This plate closes the frame of a delivery robot above its goods bin and carries the pivot of a curved door. Taking the robot's axis as datum, with y toward the front, four 20 mm square profiles end under it at (±155, -20) and (±62, 158), each with an M5 core and a 6 mm dowel 9 mm behind its centre. The pivot stands on the axis, held by an M5 screw from below, and may press down with 100 N. The door sweeps round the plate at 177 mm radius, from 143° clockwise of +x to 60° anticlockwise. A camera 90 mm wide, on a flap of 92 mm, needs a way through at the front from y = 140; the flap's bracket lies against the front profiles at y = 168, and the plate must end behind it. A bundle of cables, 21 mm across, rises at (-166, 30), and a screwdriver must pass at (±30, 48), (±80, 68) and (±54, 118). It is seen when the door is open. Yearly need: 1,500.

Everything that meets this plate does so in one plane, so it is a flat laser-cut blank, in 3 mm aluminium 5052 to keep weight low at the top of the robot. Black powder coat suits a part that is seen.

A disc of 170 mm radius just covers the rear profiles, whose corners reach 168 mm, and stays 7 mm inside the door. The front profiles lie farther out. A tongue 148 mm wide reaches them; its corner stands at 66°, past the open door.

The dowel holes are reamed to 5.98 mm, so that the dowels stay in while the plate is handled. Driver holes are 12 mm, the cable way is a 30 mm notch, and an M3 hole beside it takes a cable tie. Four 70 mm holes save weight. Across the middle 164 mm of metal remains: 100 N on a 310 mm span gives 7,750 N mm over 252 mm³, or 31 MPa.

CAD program (build123d, mm):

```python
"""Top plate."""

import math
from build123d import *

DECK = 3.04
CLEAR = {3: 3.4, 4: 4.5, 5: 5.5, 6: 6.6}  # ISO 273 medium


def mirrored(*points):
    """Each point, and its twin on the other side."""
    return [(side * x, *rest) for x, *rest in points for side in (1, -1)]


def corners(x, y, at=(0, 0)):
    return [(at[0] + sx * x, at[1] + sy * y) for sy in (1, -1) for sx in (1, -1)]


def polar(r, *angles):
    return [(r * math.cos(math.radians(a)), r * math.sin(math.radians(a))) for a in angles]


UPRIGHT = 20
LOWER_UPRIGHTS = corners(140, 60)
FRONT_UPRIGHT = (62, 158)
UPPER_UPRIGHTS = mirrored((155, -20), FRONT_UPRIGHT)
DOWEL, DOWEL_REACH = (6, 10), 9  # ISO 2338; one stands in a slot of each upright and clocks it
DOWEL_SEAT = DOWEL[0] - 0.02  # reamed in the top plate, from which the dowels hang
TOP_PLATE_R = 170
LOOM = (-166, 30)
TIE_REACH = 23
LOOM_TIE_ANGLE = -50
HEAD_Y = FRONT_UPRIGHT[1] + UPRIGHT / 2
CAP_BOSSES = mirrored((30, 48), (80, 68), (54, 118))
CAP_DRIVER_D = 10  # with the door open, a driver reaches the cap's screws through the bin's roof
FLAP_W = 92


def holes(d, points):
    with Locations(*points):
        Circle(d / 2, mode=Mode.SUBTRACT)


LOOM_TIE_SCREWS = [(LOOM[0] + x, LOOM[1] + y) for x, y in polar(TIE_REACH, LOOM_TIE_ANGLE)]
LOWER_DOWELS, UPPER_DOWELS = ([(x, y - DOWEL_REACH) for x, y in uprights] for uprights in (LOWER_UPRIGHTS, UPPER_UPRIGHTS))

with BuildPart() as plate:
    with BuildSketch():
        Circle(TOP_PLATE_R)
        RectangleRounded(2 * FRONT_UPRIGHT[0] + UPRIGHT + 4, HEAD_Y - 0.5, 3, align=(Align.CENTER, Align.MIN))
        with Locations((0, HEAD_Y)):  # the front camera passes here
            RectangleRounded(FLAP_W + 8, 56, 5, mode=Mode.SUBTRACT)
        holes(CLEAR[5], UPPER_UPRIGHTS + [(0, 0)])
        holes(DOWEL_SEAT, UPPER_DOWELS)
        holes(3, LOOM_TIE_SCREWS)
        holes(30, [LOOM])
        holes(CAP_DRIVER_D + 2, CAP_BOSSES)  # for the driver
        holes(70, polar(92, 0, 90, 180, 270))
    extrude(amount=DECK)

result = plate.part
```
